Part: the low beam that ties the left and right legs of a rail trolley together above each axle. Two a trolley, 20 a year.

Datum is the axle's centreline.
- The legs are 50 mm wide along the track, centred on the axle. Their inner faces are 904 mm apart and start 39.3 mm above the datum.
- At the rear axle, a brake pivot lug is welded to the beam's front face at each end. Its root is 36 mm high, from 49 to 85 mm above the datum. Braking pulls each lug forward with 480 N, and up or down with 180 N at 46 mm from the face.
- At the front axle, an encoder's bracket is welded to the rear face with a root 40 mm high, from 41 to 81 mm. The encoder itself is 63.5 mm across, round the axle.

The frame is welded aluminium and stands in rain.

What sets the section is less the load than what is welded to it. The lug roots are 36 and 40 mm high, so a 40 mm tube would leave no flat for the weld's ends. I take 50 × 50 × 2 box tube in 6063, as wide as the legs, so its faces line up with theirs.

It starts level with the bottom of the legs, 39.3 mm above the axle. The encoder reaches 31.8 mm, which leaves 7.5 mm.

The brake lugs sit right at the ends, so their 480 N goes almost straight into the legs and hardly bends the beam. The 180 N acts 46 + 25 = 71 mm from the beam's middle and twists each end with 13 N m; a closed tube takes that far better than an angle or channel.

The tube is sawn to 904 mm. One 4 mm hole in the middle of the bottom wall is weld vent and drain.

CAD program (CadQuery, mm):

```python
"""Axle beam. It lies along z, about its own middle line, and -y is down: the axle's centreline is at y = -64.3."""

import cadquery as cq

HALF_W = 485
PLATE = 3
TUBE_W = 30
TUBE_WALL = 2
INNER_Y = HALF_W - PLATE - TUBE_W
POST_W = 50
VENT_D = 4


def box_tube(w, h, wall, length):
    """A length of rectangular tube along z, from z = 0."""
    return (
        cq.Workplane("XY")
        .rect(w, h)
        .rect(w - 2 * wall, h - 2 * wall)
        .extrude(length)
    )


vent = (
    cq.Workplane("XZ", origin=(0, 0, INNER_Y))
    .circle(VENT_D / 2)
    .extrude(POST_W)
)  # weld vent and drain

tube = box_tube(POST_W, POST_W, TUBE_WALL, 2 * INNER_Y).cut(vent)

result = tube
```
